We need the shell of a box that hangs on a bus duct with a switch, transformer and terminals inside; 500 a year. From the back's outer face, x is up from mid-height and y runs from the stab end:

- End plates: y 0 and 552. Door and cover lap the open front at 168 mm.
- Contents: 218.2 mm high.
- Stab block inside at y 41: flange 198 high × 70, live sleeves 119 × 22 through the back, M4 at x ±91.
- Hangers behind, M5: y 91, 251, 527; x −71 and −96.4, 73.5 and 98.9 (first), 69.5 and 94.9 (others).
- Switch, M4: x ±83, y 121, 217.
- Transformer, M6: x ±76, y 279.5, 412.5.
- Output bracket, M4: x ±62, y 452, 502.
- Hinges below, y 60 and 220, each with M4 12 mm to either side, 126 mm from the back; half-inch conduit above, y 522, 38 mm from the back.
- Door catch above, M4: y 189, 207, 127 mm from the back.
- Earth studs, M5: below, y 260, 145 mm from the back; above, y 415, 160 mm from the back.

Proof load 1,100 N down. Dry, dusty hall.

Everything hangs on the back, and the front must stay open for assembly. So I bend back, top and bottom from one laser-cut sheet of 1.9 mm DC01, which needs no dies at 500 a year. At 226 mm high it leaves 222.2 mm inside for the 218.2 mm contents.

Rims 18 mm deep turn inwards at both ends and give the end plates a face for spot welds. They are mitred, because neighbouring rims would otherwise overlap in the corners.

The window for the stabs is 158 × 64 mm. That keeps the steel 19 mm or more from the live sleeves, while the block's flange still laps the opening by 20 mm at its ends and 3 mm at its sides.

Screws for the block, switch and bracket thread straight into the back, with 1.9 / 0.7 = 2.7 turns, and are driven from the open front. The transformer gets clinched M6 nuts. Powder coating covers the shell, with threads and earth points masked.

The part in CadQuery (millimetres):

```python
"""Box."""

import cadquery as cq

WALL = 1.9
M4 = 4.5
M5 = 5.5
CLINCH = 5.4  # hole for an M4 clinch nut
HEIGHT, LENGTH, DEPTH = 226, 552, 168
RIM = 18
HINGES = (60, 220)
HINGE_Z = 151
HINGE_HOLES = [(-12, -25), (12, -25)]
CONDUIT, CONDUIT_D = (522, 38), 22.2  # half-inch trade size
BOX_STUD = (260, 145)
BOND_STUD = (415, 160)
HANGERS = (91, 251, 527)
DUCT_PLAY = 1.5
TEETH = 4
HANGER_SCREWS = (71, 96.4)
HANGER_SEATS = [(rise - DUCT_PLAY, y, 1) for rise, y in zip((TEETH, 0, 0), HANGERS)] + [(0, y, -1) for y in HANGERS]
HANGER_HOLES = [(shift + side * x, y) for shift, y, side in HANGER_SEATS for x in HANGER_SCREWS]
STAB_Y = 41
BLOCK_SCREW = 91
SWITCH_Y = 169
FIXING_X = 83
FOOT_Y = 48
CATCH_SCREWS = [(189, 127), (207, 127)]
CORE_Y = 346
FOOT_X, FOOT_SPAN = 76, 133
CORE_FEET = [(x, CORE_Y + s * FOOT_SPAN / 2) for s in (-1, 1) for x in (-FOOT_X, FOOT_X)]
DECK_Y = 477
DECK_FEET = [(x, y) for x in (-62, 62) for y in (-25, 25)]


def channel(plane, start, end, height):
    """Section of a bent channel: the sizes are to its outer faces."""
    bend = 2 * WALL
    return (
        cq.Workplane(plane)
        .moveTo(start, height)
        .lineTo(start, bend)
        .tangentArcPoint((bend, -bend))
        .lineTo(end - bend, 0)
        .tangentArcPoint((bend, bend))
        .lineTo(end, height)
        .lineTo(end - WALL, height)
        .lineTo(end - WALL, bend)
        .tangentArcPoint((-WALL, -WALL))
        .lineTo(start + bend, WALL)
        .tangentArcPoint((-WALL, WALL))
        .lineTo(start + WALL, height)
        .close()
    )


def holes(places, d, plane="XY", offset=0):
    return cq.Workplane(plane).workplane(offset=offset).pushPoints(places).circle(d / 2).extrude(2 * WALL, both=True)


half, relief = HEIGHT / 2, 2 * WALL + 1.5
box = channel(cq.Plane.named("XZ", (0, LENGTH / 2, 0)), -half, half, DEPTH).extrude(LENGTH / 2 - 3 * WALL, both=True)
rims = (WALL, LENGTH - WALL, RIM)
box = box.union(channel(cq.Plane.named("YZ"), *rims).extrude(half - relief, both=True))
for s in (-1, 1):
    side = cq.Plane(origin=(s * half, 0, (DEPTH + relief) / 2), xDir=(0, 1, 0), normal=(0, 0, s))
    box = box.union(channel(side, *rims).extrude((DEPTH - relief) / 2, both=True))
for s in (-1, 1):  # mitres
    mitre = cq.Workplane("XY").box(3 * RIM, 2 * WALL, 1).rotate((0, 0, 0), (0, 1, 0), s * 45)
    for y in (WALL, LENGTH - WALL):
        box = box.cut(mitre.translate((s * half, y, 0)))

box = (
    box.cut(cq.Workplane("XY").box(158, 64, 4 * WALL).translate((0, STAB_Y, 0)))  # window
    .cut(holes(HANGER_HOLES, M5))
    .cut(holes([(-BLOCK_SCREW, STAB_Y), (BLOCK_SCREW, STAB_Y)], 4))
    .cut(holes([(s * FIXING_X, SWITCH_Y + y) for s in (-1, 1) for y in (-FOOT_Y, FOOT_Y)], 4))
    .cut(holes([(x, DECK_Y + y) for x, y in DECK_FEET], 4))
    .cut(holes(CORE_FEET, 8.7))
    .cut(holes([(x, CORE_Y + s * FOOT_SPAN / 2) for s in (-1, 1) for x in (-45, 45)], 8))  # for a smaller transformer
    .cut(holes(CATCH_SCREWS, M4, "YZ", half))
    .cut(holes([CONDUIT], CONDUIT_D, "YZ", half))
    .cut(holes([(y + u, HINGE_Z + v) for y in HINGES for u, v in HINGE_HOLES], CLINCH, "YZ", -half))
    .cut(holes([BOX_STUD], 5, "YZ", -half))
    .cut(holes([BOND_STUD], 5, "YZ", half))
)

result = box
```
